This cross frame stands in the belly of a drone's pod, just ahead of its camera bay. It passes the nose's load from two inner beams to two outer ones. Sizes are from the middle plane and the ground.

- Pod: about 410 mm wide here, keel at 349 mm. The frame is bonded to the 0.6 mm skin, and to a strip 40 mm wide and 0.8 mm thick along the keel.
- Inner beams: 20 mm wide, 90 mm off the middle, from 365 to 405 mm high. They end in this frame.
- Outer beams: 20 x 20 mm, 155 mm off the middle, centred at 442 mm. They run through.
- Load: in a hard nose landing each inner beam pushes down with 1.5 kN.
- A 3 mm cable crosses within 40 mm of the middle, at 420 mm.
- Nothing above 520 mm, where a cover's edge begins.
- 24 a year.

Plywood suits a frame that is held by glue along the skin and round its beams: it is light, bonds well and is cut by laser without tools. The laser chars the edges, and glue holds poorly on char, so the bond faces are sanded to clean wood first. It is 9 mm thick, which gives the skin a broad bond face.

The load moves 65 mm sideways from inner to outer beam, a moment of 98 N m. It is greatest at the inner beams, where slot and hole leave only 10, 10 and 49 mm of the frame's 135 mm height. The section modulus there is about 11,900 mm³, so the stress is 98,000 / 11,900 = 8.2 MPa. The inner beam bears on its slot with 1,500 / (20 × 9) = 8.3 MPa. Birch plywood takes over 20 MPa in its plane, so both hold.

All four beam holes are closed and have 0.1 mm a side for glue. The top edge is straight at 490 mm, clear of the cover. A window 124 mm wide with 20 mm corners saves weight between the inner beams and lets the cable through. A shallow notch clears the keel strip. There are also two 26 mm holes above the inner beams. Nothing runs through them in this frame, and they weaken it where the moment is greatest, so they can be left out. Varnish keeps out damp, except on the bond faces.

The part in build123d (millimetres):

```python
"""Bay frame, lying flat: x runs to port from the middle plane, y up from the ground, and z forward from mid-thickness. In the pod's functions x runs forward and z up."""

import functools
import math
from bisect import bisect
from build123d import *

GLUE = 0.1  # bond line
POD = [(-830, 146, 830, 990), (-790, 152, 752, 985), (-750, 159, 684, 980), (-700, 168, 614, 974), (-640, 179, 550, 969), (-550, 192, 478, 970), (-450, 202, 430, 974),
       (-350, 207, 406, 966), (-200, 210, 396, 945), (0, 210, 386, 917), (350, 210, 370, 874), (700, 209, 355, 823), (1000, 202, 342, 777), (1250, 187, 332, 723),
       (1450, 166, 325, 659), (1650, 136, 319, 572), (1800, 106, 315, 486), (1940, 72, 312, 392)]
POD_WALL = 0.6
LAND_WALL = 0.8  # strip that the covers are screwed to
LAND_OUT = POD_WALL + GLUE
LAND_IN = LAND_OUT + LAND_WALL
CHINE, SHOULDER = 52, 58  # reach of the lower and the upper corner
DEADRISE, CROWN, TUMBLEHOME, RIDGE = 0.055, 0.13, 0.055, 22  # slopes of belly, deck and sides; the rounding on keel and crown
SPAR_X = 235


def between(a, b, share):
    return a + (b - a) * share


def spaced(a, b, count):
    return [between(a, b, k / (count - 1)) for k in range(count)]


def curve(points):
    return Edge.make_spline(points, parameters=list(range(len(points))))


def rounded(points, radius):
    """A polygon with round corners."""
    area = sum(a[0] * b[1] - b[0] * a[1] for a, b in zip(points, [*points[1:], points[0]]))
    face = Face(Wire.make_polygon(points if area > 0 else points[::-1]))
    return face.fillet_2d(radius, face.vertices()) if radius else face


def square(x0, x1, y0, y1, radius=0):
    return rounded([(x0, y0), (x1, y0), (x1, y1), (x0, y1)], radius)


def flat_piece(outline, thickness, holes=(), cut_outs=()):
    """A plate about z = 0, with round holes (centre, diameter) and cut-outs."""
    with BuildPart() as plate:
        with BuildSketch():
            add(outline)
            for cut_out in cut_outs:
                add(cut_out, mode=Mode.SUBTRACT)
            for centre, d in holes:
                with Locations(tuple(centre)):
                    Circle(d / 2, mode=Mode.SUBTRACT)
        extrude(amount=thickness / 2, both=True)
    return plate.part


@functools.cache
def pod_bends():
    """Second derivatives of the fair lines through the pod's rows."""
    xs, n = [row[0] for row in POD], len(POD)
    steps, columns = [b - a for a, b in zip(xs, xs[1:])], []
    for column in (1, 2, 3):
        slopes = [(b[column] - a[column]) / h for a, b, h in zip(POD, POD[1:], steps)]
        carry, bends = [0] * n, [0] * n
        for i in range(1, n - 1):
            pivot = 2 * (steps[i - 1] + steps[i]) - steps[i - 1] * carry[i - 1]
            carry[i], bends[i] = steps[i] / pivot, (6 * (slopes[i] - slopes[i - 1]) - steps[i - 1] * bends[i - 1]) / pivot
        for i in range(n - 2, 0, -1):
            bends[i] -= carry[i] * bends[i + 1]
        columns.append(bends)
    return columns


@functools.cache
def pod_polygon(x):
    """The control polygon of the port half of the pod's section, keel to crown."""
    i = min(max(bisect([row[0] for row in POD], x) - 1, 0), len(POD) - 2)
    h = POD[i + 1][0] - POD[i][0]
    t = (x - POD[i][0]) / h
    half, keel, crown = (between(POD[i][c + 1], POD[i + 1][c + 1], t) - h * h * t * (1 - t) * ((2 - t) * b[i] + (1 + t) * b[i + 1]) / 6 for c, b in enumerate(pod_bends()))
    size = math.tanh((crown - keel) / 260)
    low, high, top = CHINE * size, SHOULDER * size, half - TUMBLEHOME * (crown - keel)
    z0, z1 = keel + DEADRISE * half, crown - CROWN * top
    return [(0, keel), (RIDGE, keel + DEADRISE * RIDGE), (max(half - low, 1.5 * RIDGE), z0 - 0.3 * DEADRISE * low - 1), (half, z0 + 2), (half + 1, z0 + low), (between(half, top, 0.35), (z0 + z1) / 2),
            (top + 5, z1 - high), (top, z1), (max(top - high, 1.5 * RIDGE), between(crown, z1, 0.45)), (RIDGE, crown - DEADRISE * RIDGE), (0, crown + 1)]


def pod_surface(x, u):
    """u runs from the keel (0) up the port side to the crown (10) and down the starboard side."""
    polygon, k = pod_polygon(x), math.floor(u)
    t, y, z = u - k, 0, 0
    for i, weight in enumerate(((1 - t) ** 3, 3 * t**3 - 6 * t * t + 4, 1 + 3 * t * (1 + t - t * t), t**3), k - 1):
        p = polygon[10 - abs(i % 20 - 10)]
        y, z = y + weight / 6 * p[0] * (1 if i % 20 < 10 else -1), z + weight / 6 * p[1]
    return y, z


def pod_normal(x, u):
    (y0, z0), (y1, z1), (ya, za), (yb, zb) = pod_surface(x, u - 0.01), pod_surface(x, u + 0.01), pod_surface(x - 0.5, u), pod_surface(x + 0.5, u)
    dy, dz = y1 - y0, z1 - z0
    normal = (dy * (zb - za) - dz * (yb - ya), dz, -dy)
    return [c / math.hypot(*normal) for c in normal]


def pod_point(x, u, depth=0):
    """The point of the section at x that lies depth under the pod's surface."""
    (y, z), (nx, ny, nz) = pod_surface(x, u), pod_normal(x, u)
    return Vector(x, y - ny * depth / (1 - nx * nx), z - nz * depth / (1 - nx * nx))


STRIP_HALF = 20
MAIN_SPAR = (46, 74, 4)
FORK_GAP, FORK_T = MAIN_SPAR[0] + 0.6, 6  # only for other frames in the table below
FRAMES = {"Firewall": (-370, 12), "Rear frame": (-76, 4), "Gear frame": (72, 4), "Spar frame": (SPAR_X - FORK_GAP / 2 - FORK_T, FORK_T), "Spar cheek": (SPAR_X + FORK_GAP / 2, FORK_T), "Tank frame": (470, 9), "Bay frame": (845, 9),
          "Battery frame": (1250, 9), "Steering frame": (1395, 9), "Nose frame": (1625, 9)}  # rear face, thickness
LONGERON, LOWER_LONGERON = (20, 20, 1.5), (155, 442)  # section; y and z
FLOOR_Z = 365
NOSE_LONGERON = (20, 40, 1.5)
NOSE_LONGERON_Y = 90


def frame_section(x0, x1, depth):
    """The pod's room as it is at both faces of a frame, seen from the front."""
    inner = lambda u: min((pod_point(x, u, depth) for x in (x0, x1)), key=lambda p: Vector(0, p.Y, p.Z).dot(Vector(pod_normal(x0, u))))
    port = [Vector(p.Y, p.Z) for p in map(inner, spaced(0, 10, 31))]
    return Face(Wire([curve([Vector(-p.X, p.Y) for p in port[::-1]]), curve(port)]))


def frame_outline(name, sill, top, half=172):
    """Against the skin and its keel strip up to the sill, where this frame ends."""
    x0, thickness = FRAMES[name]
    keel = square(-STRIP_HALF - 1, STRIP_HALF + 1, 0, 430) - frame_section(x0, x0 + thickness, LAND_IN + GLUE)
    low = (frame_section(x0, x0 + thickness, LAND_OUT) & square(-300, 300, 0, sill)) - keel
    head = rounded([(-300, 500), (300, 500), (300, 738), (half, 738), (half, top), (-half, top), (-half, 738), (-300, 738)], 0) if top > 738 else square(-300, 300, sill - 20, top)
    return low + (frame_section(x0, x0 + thickness, LAND_IN + GLUE) & head) if top > sill else low


def lower_holes(open_by=0):
    """For the outer beams; in this frame they are closed."""
    (y, z), half = LOWER_LONGERON, LONGERON[0] / 2 + GLUE
    return [square(side * y - half, side * y + half, z - half, z + half + open_by) for side in (1, -1)]


def either_side(points, d):
    return [((side * y, z), d) for y, z in points for side in (1, -1)]


NOSE_WAY = (92, 428)
NOSE_HOLES = either_side([NOSE_WAY], 26)
name = "Bay frame"
sill = 490
top = 490
holes = NOSE_HOLES
cut_outs = lower_holes()

w, h, _ = NOSE_LONGERON
slots = [square(y - w / 2 - GLUE, y + w / 2 + GLUE, FLOOR_Z - GLUE, FLOOR_Z + h + GLUE) for y in (NOSE_LONGERON_Y, -NOSE_LONGERON_Y)]

result = flat_piece(frame_outline(name, sill, top), FRAMES[name][1], holes, [*slots, square(-62, 62, FLOOR_Z + 22, 450, 20), *cut_outs])
```
